Design the housing in the palm that carries one finger's knuckle drive. The datum is the drive wheel's axis: x lies along it, y points to the palm's front, z to the fingertip. The wheel is 13 mm across with a hub 5.28 mm long, and turns on a 3 mm pin. A steel strip 0.6 mm thick, bent to 6.8 mm inside radius about the wheel's axis, guards it at the back. Its worm lies along z at y = 9 in a 7.7 mm space, with its far thrust bearing seated at z = 4.7 and an end guide, 3.27 mm across, beyond that. The gearmotor, 12 mm across and 16 long, has its face at z = -7. A driver board, 9.5 x 14 mm, needs 3.6 mm of height round y = 0.45 and enters from +x. Its front end lies at z = -7.2, and an M1.4 screw from the back holds it at x = 0, z = -9.1. Two plates, 13.6 mm apart inside, carry the knuckle from the housing's sides. Each sits on the end of the wheel's pin and on a 2 mm dowel at y = 12.3, z = -0.1, and is held by M1.6 screws at y = 14.25, z = 2 and -2.2. The palm frame bears at y = -4.25, with M2 screws at z = -14.5 and -34. With the finger bent back, its root and a lead need the corner behind y = -4, above z = 2.2, beyond x = 3.5. Worm thrust peaks at 357 N. We need 1,200 a year.

Bearing seat, motor bore and wheel pin must stay in line under 357 N, so all are cut in one block of 7075-T6. At 1,200 a year without dies, it is milled.

The worm's bores are stepped and all open at the rear: 12.03 mm for the motor, 7.7 for the worm, 3.3 for the end guide. They can be cut in one set-up. With 13.6 mm between the plates, the wall beside the motor is 0.8 mm.

The wheel's slot is 5.4 mm wide, which leaves the hub 0.06 mm a side. It is open at the back, so the wheel drops in before its pin. The board's pocket is open to +x and leaves 0.7 mm to the motor bore. Its end, at z = -6.6, has 1.6 mm corners, so at the board's front end it is 2.9 mm high and misses the 3.6 needed. The pocket must run on to z = -5.6, so that the corners start beyond the board.

A trough 3.3 mm wide clears the finger's root and takes the lead; a 0.8 mm rib keeps the lead off the wheel. A tail 7 mm wide and 2.9 thick reaches the lower frame screw. A countersunk hole in the front face lets grease in to the worm.

The part in CadQuery (millimetres):

```python
"""Metacarpal."""

import math
import cadquery as cq

GLUE_GAP = 0.03
PIN_PRESS = 0.02
LEAD_IN = 0.3  # on seats and shaft ends
END_WALL = 0.8
SPIGOT_WALL = 0.4
THRUST_T = 1.5
SHIM = (3, 6, 0.2)  # DIN 988; chosen for each drive from 0.1 to 0.3, to leave the worm its end play
IDLER_TEETH = 24


class Drive:
    """The sizes of one worm stage. Its worm lies along z, `centres` from the wheel toward +y; the gearmotor follows toward -z."""

    def __init__(self, module, worm_d, worm_half, teeth, slot_half, pilot, motor_d, nose):
        self.motor_d = motor_d
        self.centres = (worm_d + module * teeth) / 2
        self.chamber_d = worm_d + 2 * module + 0.7
        self.spigot_d = pilot + 2 * SPIGOT_WALL
        self.seat = worm_half + THRUST_T  # floor of the worm's chamber; the shim lies as far on the other side
        self.end = self.seat + END_WALL
        self.front = -self.seat - SHIM[2] - nose  # the gearmotor's face
        self.slot_half = slot_half
        self.slot_floor = module * (teeth / 2 + 1) + 0.2
        self.guard_r = self.slot_floor + 0.1


class Gearmotor:
    """A brushless motor with its planetary reducer."""

    def __init__(self, drive, reducer, stator):
        self.length = reducer + stator
        self.rear = drive.front - self.length


LARGE = Drive(module=0.5, worm_d=6, worm_half=3.2, teeth=IDLER_TEETH, slot_half=2.7, pilot=2.5, motor_d=12, nose=2.1)
LARGE_MOTOR = Gearmotor(LARGE, reducer=6.5, stator=9.5)
LARGE_REAR = LARGE_MOTOR.rear
GUARD_T = 0.6
WIDTH = 14
CHANNEL_W = 9.5
CHANNEL_H = 3.6
TAPS = {1.4: (1.1, 0.3), 1.6: (1.25, 0.35), 2: (1.6, 0.4), 2.5: (2.05, 0.45), 4: (3.3, 0.7), 5: (4.2, 0.8)}  # core and pitch
IDLER_PIN = (3, 16)
META_HALF, META_FRONT, META_BACK, META_R = 6.8, 16, -4.25, 5
META_TOP, META_STEP = LARGE.end, -5.2
SLOT_DEPTH, SLOT_END, SLOT_R = 6, 7.1, 1.6  # round a large wheel
META_CHANNEL_Y = 0.45
META_TAIL, META_TAIL_W, META_TAIL_T = -37.5, 7, 2.9
META_SCREWS = (-14.5, -34)
META_WAY, META_WAY_TOP = 5.4, -2.6  # floor and upper edge of the lead's way round the side
TROUGH_FLOOR, RIB_TOP, RIB_T = 2.2, 4, 0.8
RAMP_FOOT, RAMP_ANGLE, RAMP_R = -3, 35, 4  # where the trough rises toward the knuckle
CHEEK_TAP = 4
CHEEK_SCREWS = [(14.25, 2), (14.25, -2.2)]
GREASE_HEAD = 3.8
DOWEL = (2, 6)
DOWEL_AT = (12.3, -0.1)
BOX_END = 8
LARGE_DRIVER_END = LARGE.front - 0.2
NUT_BACK = 1.9
DRIVER_GRIP = 0.9
DRIVER_HOLE, DRIVER_SINK = 1.6, 2.8


def box(x0, x1, y0, y1, z0, z1):
    return cq.Workplane("XY", origin=(x0, y0, z0)).box(x1 - x0, y1 - y0, z1 - z0, centered=False)


def turned(at, into, *outline):
    """A body of revolution from its (radius, depth) corners; it starts at `at` and runs along `into`."""
    body = cq.Workplane("XZ").polyline(outline).close().revolve(360, (0, 0, 0), (0, 1, 0))
    return cq.Workplane(obj=body.val().moved(cq.Plane(origin=at, normal=into).location))


def drill_depth(d, depth):
    return depth + 1.5 * TAPS[d][1] + 0.075


def tapped(d, depth, at, into):
    """A blind thread with its core hole and the drill's point."""
    core, bottom = TAPS[d][0] / 2, drill_depth(d, depth)
    return turned(at, into, (0, 0), (d / 2, 0), (d / 2, depth), (core, depth), (core, bottom), (0, bottom + core * math.tan(math.radians(20))))


def seat(d, depth, at, into, lead_in=LEAD_IN):
    """A round seat with its lead-in."""
    return turned(at, into, (0, 0), (d / 2 + lead_in, 0), (d / 2, lead_in), (d / 2, depth), (0, depth))


DRIVER_SEAT = (0, META_CHANNEL_Y - CHANNEL_H / 2 - DRIVER_GRIP, LARGE_DRIVER_END - NUT_BACK)


def large_bores():
    """Seat and worm chamber of a large drive, and the board's pocket, which is open to one side, with the hole for its screw."""
    pocket = (
        box(-CHANNEL_W / 2, WIDTH - CHANNEL_W / 2, META_CHANNEL_Y - CHANNEL_H / 2, META_CHANNEL_Y + CHANNEL_H / 2, LARGE_REAR, LARGE.front + 0.4)
        .edges("|X and >Z").fillet(SLOT_R)
    )
    return (
        seat(LARGE.motor_d + GLUE_GAP, LARGE.front - LARGE_REAR, (0, LARGE.centres, LARGE_REAR), (0, 0, 1))
        .union(cq.Workplane("XY", origin=(0, LARGE.centres, LARGE_REAR)).circle(LARGE.chamber_d / 2).extrude(LARGE.seat - LARGE_REAR))
        .union(cq.Workplane("XY", origin=(0, LARGE.centres, 0)).circle(LARGE.spigot_d / 2).extrude(BOX_END))
        .union(pocket)
        # Through the floor of the board's slot, with the head sunk
        .union(cq.Workplane("XZ", origin=DRIVER_SEAT).circle(DRIVER_HOLE / 2).extrude(-DRIVER_GRIP))
        .union(cq.Workplane("XZ", origin=DRIVER_SEAT).circle(DRIVER_SINK / 2).extrude(WIDTH))
    )


GREASE_AT = (0, META_FRONT, DOWEL_AT[1])


def trough(x, floor):
    """Seen from the side: open to the back and upward, with a ramp toward the knuckle."""
    rise = META_TOP + SLOT_R - floor
    ramp_end = RAMP_FOOT + rise / math.tan(math.radians(RAMP_ANGLE))
    return (
        cq.Workplane("YZ", origin=(x, 0, 0))
        .polyline([(-META_FRONT, floor), (RAMP_FOOT, floor), (ramp_end, floor + rise), (-META_FRONT, floor + rise)])
        .close()
        .extrude(WIDTH)
        .faces("<Z").edges(">Y").fillet(RAMP_R)
    )


body = box(-META_HALF, META_HALF, META_BACK, META_FRONT, LARGE_REAR, META_STEP).edges("|Z and >Y").fillet(META_R)
guard = (
    cq.Workplane("YZ")
    .circle(LARGE.guard_r + GUARD_T)
    .extrude(META_HALF, both=True)
    .cut(box(-WIDTH, WIDTH, -META_FRONT, META_FRONT, META_TOP, META_FRONT))
)
knuckle = box(-META_HALF, META_HALF, 0, META_FRONT, META_STEP, META_TOP).edges("|X and >Y and >Z").chamfer(1.5)
tail = (
    box(-META_TAIL_W / 2, META_TAIL_W / 2, META_BACK, META_BACK + META_TAIL_T, META_TAIL, LARGE_REAR)
    .edges("|Y and <Z").fillet(2)
)
part = body.union(guard).union(knuckle).union(tail).cut(large_bores())

way = (
    box(META_WAY, META_WAY + WIDTH, -META_FRONT, META_CHANNEL_Y + CHANNEL_H / 2, LARGE.front - 2 * SLOT_R, META_WAY_TOP)
    .edges("|X and >Z").fillet(SLOT_R)
)
slot = (
    box(-LARGE.slot_half, LARGE.slot_half, SLOT_DEPTH - META_FRONT, SLOT_DEPTH, -SLOT_END, 2 * META_TOP)
    .edges("|Y and <Z").fillet(SLOT_R)
)
part = part.cut(way).cut(slot)
for x, floor in ((0, RIB_TOP), (LARGE.slot_half + RIB_T, TROUGH_FLOOR)):
    part = part.cut(trough(x, floor))

for d, (y, z) in ((IDLER_PIN[0] - PIN_PRESS, (0, 0)), (DOWEL[0], DOWEL_AT)):
    part = part.cut(cq.Workplane("YZ", origin=(0, y, z)).circle(d / 2).extrude(WIDTH, both=True))
for y, z in CHEEK_SCREWS:
    for hand in (-1, 1):
        part = part.cut(tapped(1.6, CHEEK_TAP, (hand * META_HALF, y, z), (-hand, 0, 0)))
part = part.cut(
    cq.Workplane("XZ", origin=(0, META_BACK, 0))
    .pushPoints([(0, z) for z in META_SCREWS])
    .circle(1)
    .extrude(-META_TAIL_T - 0.2)
)

# The grease hole, with a 90 degree countersink
grease_depth = META_FRONT - LARGE.centres
part = part.cut(
    turned(GREASE_AT, (0, -1, 0), (0, 0), (GREASE_HEAD / 2, 0), (1, GREASE_HEAD / 2 - 1), (1, grease_depth), (0, grease_depth))
)

result = part
```
